- A sliding catch on the toothed rod of a cookie press. One holds the rod and one drives it, so 400,000 a year are needed.
- Datum: rod's axis x = y = 0, pawl's underside z = 0.
- Rod: 8 × 8 mm channel. Its two edges, 1 mm thick at |y| = 3 to 4, end at x = 4 and have teeth 1.7 mm deep, flat on top.
- Track: 14.4 mm wide, 1.2 mm high. Its roof backs the pawl outside a 9.2 mm square opening round the rod.
- Nibs in the track, x = −11.7 to −9.7, leave 11.4 mm between them. They must keep the pawl in, yet let it slide.
- A spring, 5 mm across at z = 5.2, pushes it towards −x with 2 N. A button at x = −20.5 pushes it back by 2.6 mm, which must free the rod.
- Load from the teeth: 300 N upwards, at times 600 N.
- Greased, but damp after washing.

The rod passes through a window in the pawl, and the window's far edge does the catching. That lets spring and button both work on one bent-up leg at the other end.

The edge rests at x = 2.8 mm and so takes 1.2 mm of each tooth. A push of 2.6 mm clears it by 1.4 mm, and the 9.8 mm long window still misses the rod's back by 0.4 mm.

The teeth press about 1.2 mm inside the track's support. At 600 N that bends the 1 mm plate with 720 N·mm. Over 9.4 mm of width this is 720 / (9.4 × 1² / 6) = 460 MPa, too much for soft stainless. I use 420 hardened to 52 HRC, which also keeps the edge crisp.

The leg is 8.5 mm high, enough to cover the spring. Notches 5 mm long in both sides take the nibs and leave room for the travel. A progressive die pierces, notches and bends the strip; then the pawls are hardened, tumbled and passivated.

The part in OpenSCAD (millimetres):

```openscad
// Pawl. The back edge of the window catches the teeth; the spring and the button bear on the leg.

$fn = 96;
eps = 0.01;

PAWL_T = 1;
PAWL_W = 14;
PAWL_FRONT = -20.5;
PAWL_BACK = 7.5;
PAWL_LEG = 8.5;
PAWL_BEND = 1.5;

WINDOW_FRONT = -7;
WINDOW_BACK = 2.8;
WINDOW_W = 9.4;
WINDOW_R = 0.6;

// a nib of the housing stands in each notch, and keeps the pawl in without the rod
NOTCH_FRONT = -14.5;
NOTCH_BACK = -9.5;
NOTCH_DEPTH = 1.5;

function arc(centre, r, from, to, steps = $fn / 4) =
    [for (i = [0 : steps])
        let (a = from + (to - from) * i / steps)
        centre + r * [cos(a), sin(a)]];

// A cutter through the plate from x0 to x1, centred on y, with rounded corners.
module between(x0, x1, width, y = 0) {
    translate([(x0 + x1) / 2, y, -eps])
        linear_extrude(PAWL_T + 2 * eps)
            offset(r = WINDOW_R)
                square([x1 - x0 - 2 * WINDOW_R, width - 2 * WINDOW_R], center = true);
}

// Side view: the plate, the bend and the leg.
module profile() {
    bend = [PAWL_FRONT + PAWL_T + PAWL_BEND, PAWL_T + PAWL_BEND];
    polygon(concat(
        arc(bend, PAWL_BEND + PAWL_T, 180, 270),
        [[PAWL_BACK, 0], [PAWL_BACK, PAWL_T]],
        arc(bend, PAWL_BEND, 270, 180),
        [[PAWL_FRONT + PAWL_T, PAWL_LEG], [PAWL_FRONT, PAWL_LEG]]
    ));
}

// Front view: the full width, with the top corners of the leg rounded.
module outline() {
    hull() {
        translate([-PAWL_W / 2, -eps])
            square([PAWL_W, PAWL_T]);
        for (side = [-1, 1])
            translate([side * (PAWL_W / 2 - WINDOW_R), PAWL_LEG - WINDOW_R])
                circle(r = WINDOW_R);
    }
}

module pawl() {
    difference() {
        intersection() {
            rotate([90, 0, 0])
                linear_extrude(PAWL_W + 2 * eps, center = true)
                    profile();
            translate([PAWL_FRONT - eps, 0, 0])
                rotate([90, 0, 90])
                    linear_extrude(PAWL_BACK - PAWL_FRONT + 2 * eps)
                        outline();
        }

        between(WINDOW_FRONT, WINDOW_BACK, WINDOW_W);
        for (y = [-PAWL_W / 2, PAWL_W / 2])
            between(NOTCH_FRONT, NOTCH_BACK, 2 * NOTCH_DEPTH, y);
    }
}

pawl();
```
